- Loose floor of a balance's glass weighing chamber. It catches spilt powder and liquid, and users lift it out without tools to clean it.
- Datum: the weighing peg's axis, and the deck on which the floor lies.
- Around the axis the deck has a collar, 13 mm across and 1.7 mm high. It must stay free of spills.
- Above it the pan's hub, 26 mm wide underneath, hangs 3 mm over the deck and can sink 1 mm. It must never touch the floor.
- Posts, 9 mm across, stand at x ±78.5, y ±81. Fixed panes have their inner faces at y ±79.5, sliding doors at x ±83.5.
- An earthed spring leaf presses up with 0.2 N at x -78.5, y -64, to drain static.
- It comes out through a side opening 127 mm wide and 204 mm high.
- Wiped with water or 70% ethanol. 20,000 are needed yearly.

Static must drain through the floor and ethanol must not harm it, so it is bare stainless steel 304, polished to wipe clean. Blanking and forming suit a flat sheet at this number.

The sheet is 166 x 158 mm, with its corners cut back round the posts. That leaves 0.5 mm to posts, panes and doors, so it drops in and lifts out freely.

Round the 13.5 mm hole the sheet rises 1.2 mm on a 45° flank. A spill has to stand that deep before it reaches the gap at the collar. The raised part ends 1.7 mm above the deck, level with the collar. Under the hub that leaves 3 - 1.7 = 1.3 mm, and still 0.3 mm when the hub has sunk. A higher rim would soon touch the hub and spoil the weighing.

At 0.5 mm thick the floor weighs about 0.1 kg, or 1 N, so the leaf's 0.2 N cannot lift it. All outline corners are rounded to 1 mm for the hands that clean it.

CAD program (CadQuery, mm):

```python
"""Chamber floor."""

import cadquery as cq

COLLAR_D = 13
POST_X = 78.5
POST_YS = (-46, 116)
POST_D = 9
PAN_Y = sum(POST_YS) / 2
FLOOR_T, FLOOR_W = 0.5, 166
GLASS, PLAY = 3, 0.25

FLOOR_NOTCH = (POST_X - POST_D / 2 - 2 * PLAY, POST_YS[1] - PAN_Y - POST_D / 2 - 2 * PLAY)
FLOOR_L = 2 * (POST_YS[1] - PAN_Y - GLASS / 2 - 2 * PLAY)
RIM_D, RIM_H, RIM_HOLE = 19, 1.2, COLLAR_D + 2 * PLAY  # rises round the deck's collar

rim = cq.Workplane(obj=cq.Solid.makeCone(RIM_D / 2 + RIM_H, RIM_D / 2, RIM_H))

floor = (
    cq.Workplane("XY")
    .rect(FLOOR_W, 2 * FLOOR_NOTCH[1])
    .extrude(FLOOR_T)
    .union(cq.Workplane("XY").rect(2 * FLOOR_NOTCH[0], FLOOR_L).extrude(FLOOR_T))
    .edges("|Z")
    .fillet(1)
    .union(rim.translate((0, 0, FLOOR_T)))
    .cut(rim)
    .faces(">Z")
    .workplane(origin=(0, 0, 0))
    .hole(RIM_HOLE)
)

result = floor
```
